At the stern of a towed sled, one mounting a year must carry two upright M16 studs for a 5 kg sensor boom, whose centre of mass lies 0.5 m behind them; swell doubles the load. It rests on the 50 mm wide, 6 mm thick leg of a cross angle and is held by two M12 bolts from below, 115 mm to port and starboard of the middle. Take that bolt line as zero: the angle's heel is 30 mm aft, and the studs stand 48.5 mm aft, also 115 mm to each side. All nuts must be within a hand tool's reach, and the place is always wet with salt water.

The studs stand aft of the angle they are carried by, so the seat has to bridge 18.5 mm beyond the heel and leave room for nuts. A length of box section does it: the floor bolts to the angle, and the roof holds the studs.

The section is 100 × 80 with 8 mm walls. Inside, 64 mm of height keeps the M12 bolt ends and the M16 stud ends well apart. At 300 mm long, it ends 35 mm beyond the holes, and its open ends let water out, a ring spanner in to the stud nuts, and a 3 mm strip in between the wall and each M12 nut, to keep it from turning.

The doubled boom load gives 98 N × 0.52 m = 51 N m about the heel, or 0.85 kN in each M12 bolt, which is light for them.

The floor has two 13 mm holes and the roof two of 17.5 mm. The bar of 6061-T6 is sawn, drilled, tumbled and painted; it needs no weld.

CAD program (build123d, mm):

```python
"""Boom seat. The origin is the middle of the bar, with x to starboard, y forward and z up: the M12 bolt line lies at y = 30,
the studs at y = -18.5, and the underside at z = -40. END, STERN_BOLT_X, SEAT_X and BOOM_STUD_X are measured aft from the sled's middle."""

import math
from collections import namedtuple
from build123d import *

BOX_L = 1905
LEG, WALL = 50, 6
END = BOX_L / 2
GAUGE = 30  # bolt line from an angle's heel
ROD = 40
SEAT_W, SEAT_H, SEAT_WALL, SEAT_L = 100, 80, 8, 300
SEAT_X = END - WALL - LEG + SEAT_W / 2
BOOM_STUD_D = 16
BOOM_STUD_X = 965
BOOM_STUD_Y = 115
CLEARANCE = {2: 2.4, 3: 3.4, 4: 4.5, 5: 5.5, 6: 6.6, 8: 9, 10: 11, 12: 13, 16: 17.5}
X = Vector(1, 0, 0)
Z = Vector(0, 0, 1)
BASE = (Align.CENTER, Align.CENTER, Align.MIN)


def tan(degrees):
    return math.tan(math.radians(degrees))


Bore = namedtuple("Bore", "at along d depth blind thread pitch thread_l ream lead_in", defaults=(False, None, None, None, None, 0))


def clear(at, along, screw, depth):
    return Bore(at, along, CLEARANCE[screw], depth)


def drill(holes):
    """Cuts the holes from the part that is being built; a blind one ends in the drill's point."""
    for hole in holes:
        mouth = Plane(hole.at, z_dir=hole.along)
        with Locations(mouth):
            Cylinder((hole.ream or hole.d) / 2, hole.depth, align=BASE, mode=Mode.SUBTRACT)
            if hole.thread:
                Cylinder(hole.thread / 2, hole.thread_l, align=BASE, mode=Mode.SUBTRACT)
            if hole.lead_in:
                Cone(hole.ream / 2 + hole.lead_in, hole.ream / 2 - hole.lead_in, 2 * hole.lead_in, align=BASE, mode=Mode.SUBTRACT)
        if hole.blind:
            with Locations(mouth.offset(hole.depth)):
                Cone(hole.d / 2, 0, hole.d / 2 * tan(31), align=BASE, mode=Mode.SUBTRACT)


def section_sketch(section):
    """A stock section, w along the sketch's x and h along its y."""
    kind, w, h, wall = (section.get(key) for key in ("type", "w", "h", "wall"))
    with BuildSketch(mode=Mode.PRIVATE) as sketch:
        if kind == "round":
            Circle(section["d"] / 2)
        elif kind == "angle":
            Rectangle(w, wall, align=Align.MIN)
            Rectangle(wall, h, align=Align.MIN)
        elif kind == "channel":
            Rectangle(w, h, align=(Align.CENTER, Align.MIN))
            with Locations((0, wall)):
                Rectangle(w - 2 * wall, h, align=(Align.CENTER, Align.MIN), mode=Mode.SUBTRACT)
        elif kind == "box":
            RectangleRounded(w, h, wall)
            Rectangle(w - 2 * wall, h - 2 * wall, mode=Mode.SUBTRACT)
        else:
            Rectangle(w, h)
    return sketch.sketch


Length = namedtuple("Length", "section start end holes start_cut end_cut copes", defaults=((), (0, 0), (0, 0), ()))
SPARE = 80


def centred(section, length, holes=()):
    return Length(section, -length / 2, length / 2, holes)


STERN_BOLT_X = END - WALL - GAUGE
BOOM_SEAT = centred({"type": "box", "w": SEAT_W, "h": SEAT_H, "wall": SEAT_WALL, "r": SEAT_WALL}, SEAT_L,
                    [clear((k * BOOM_STUD_Y, SEAT_X - x, way * SEAT_H / 2), Z * -way, d, SEAT_WALL)
                     for x, way, d in ((STERN_BOLT_X, -1, 12), (BOOM_STUD_X, 1, BOOM_STUD_D)) for k in (-1, 1)])
length = BOOM_SEAT

with BuildPart() as part:
    extrude(Plane.YZ.offset(length.start - SPARE) * section_sketch(length.section), length.end - length.start + 2 * SPARE, dir=X)
    for x, (mitre, bevel), keep in ((length.start, length.start_cut, Keep.TOP), (length.end, length.end_cut, Keep.BOTTOM)):
        split(bisect_by=Plane((x, 0, 0), z_dir=(1, -tan(mitre), -tan(bevel))), keep=keep)
    for cope in length.copes:
        with Locations((cope.x, 0, 0)):
            Cylinder(cope.r, 4 * ROD, rotation=(0, cope.lean, 0), mode=Mode.SUBTRACT)
    drill(length.holes)

result = part.part
```
